This small part joins a pressure gauge's pointer to its spindle. It must let the fitter set the pointer to zero at calibration and then hold it there.

Heights are from the dial's face. The spindle ends in a 1:10 taper, 2.45 mm at its root and 2.22 mm at its tip, which lies 1.6 above the face. The taper is 2.3 long. The dial is 0.6 thick with a 5 mm hole, and the top plate of the movement lies 1.1 below the face. The pointer is 0.4 thick with a 3.2 mm hole, and its underside must run 2.4 above the face. The lens is at 6.6.

The spindle passes on about 0.3 N·mm, plus the slap when the pointer drops back to its stop. Yearly need: 30,000.

A taper lets the fitter turn the pointer to zero and tap it tight, with no screw to unbalance it. At 1:10 the wall slopes 0.05, well below the friction of dry metal on metal, so it holds itself.

The bore narrows from 2.4 to 2.2 mm over 2 mm. That is 0.02 under the spindle's tip, for the press. A further 0.7 of straight bore keeps the spindle off the bottom, and a 0.8 mm vent lets the air out as the hub goes on.

I turn it from C260 brass, because its end must be riveted without cracking, and nickel plate it. The body is 4 mm across, which clears the dial's hole by 0.5 all round, and its lower end stays 0.7 above the movement. The pointer sits on the shoulder, 2.8 mm above the hub's lower end, on a 3.2 spigot, under a rounded 4 mm head.

The part in FreeCAD (millimetres):

```python
"""Pointer hub, drawn from its lower end (z = 0), which lies 0.4 below the dial's face.

POINTER_Z and HUB_Z are heights from the gauge's back, 18.1 below the dial's face.
"""

from math import radians, tan
import FreeCAD as App
import Part
from FreeCAD import Vector

HUB_D = 4
HUB_HEAD = 0.8
POINTER_T, POINTER_Z = 0.4, 20.5
HUB_SHANK_D, HUB_L, HUB_VENT_D = 3.2, 4, 0.8
HUB_BORE = 2.2
HUB_GRIP = 2
TAPER = 1 / 10
HUB_Z = POINTER_Z + POINTER_T + HUB_HEAD - HUB_L


def point(d):
    """Length of a 118 degree drill point."""
    return d / 2 / tan(radians(59))


HUB = [(HUB_D - 0.4, 0), (HUB_D, 0.2), (HUB_D, POINTER_Z - HUB_Z), (HUB_SHANK_D, POINTER_Z - HUB_Z)]
HUB_INSIDE = [(HUB_BORE + TAPER * HUB_GRIP, 0), (HUB_BORE, HUB_GRIP), (HUB_BORE, HUB_GRIP + 0.7),
              (HUB_VENT_D, HUB_GRIP + 0.7 + point(HUB_BORE - HUB_VENT_D)), (HUB_VENT_D, HUB_L)]


def half_section(outline):
    """The face between a turned outline and the z axis."""
    points = [(0, outline[0][1]), *[(d / 2, z) for d, z in outline], (0, outline[-1][1])]
    return Part.Face(Part.makePolygon([Vector(x, 0, z) for x, z in points + points[:1]]))


hub = half_section(HUB + [(HUB_SHANK_D, HUB_L - HUB_HEAD), (HUB_D, HUB_L - HUB_HEAD), (HUB_D, HUB_L)])
hub = hub.revolve(Vector(0, 0, 0), Vector(0, 0, 1), 360)
rim = [e for e in hub.Edges if e.BoundBox.ZMin > HUB_L - 0.01]
hub = hub.makeFillet(HUB_HEAD / 2, rim)  # the head is riveted over the pointer
hub = hub.cut(half_section(HUB_INSIDE).revolve(Vector(0, 0, 0), Vector(0, 0, 1), 360))

result = hub
Part.show(result)
```
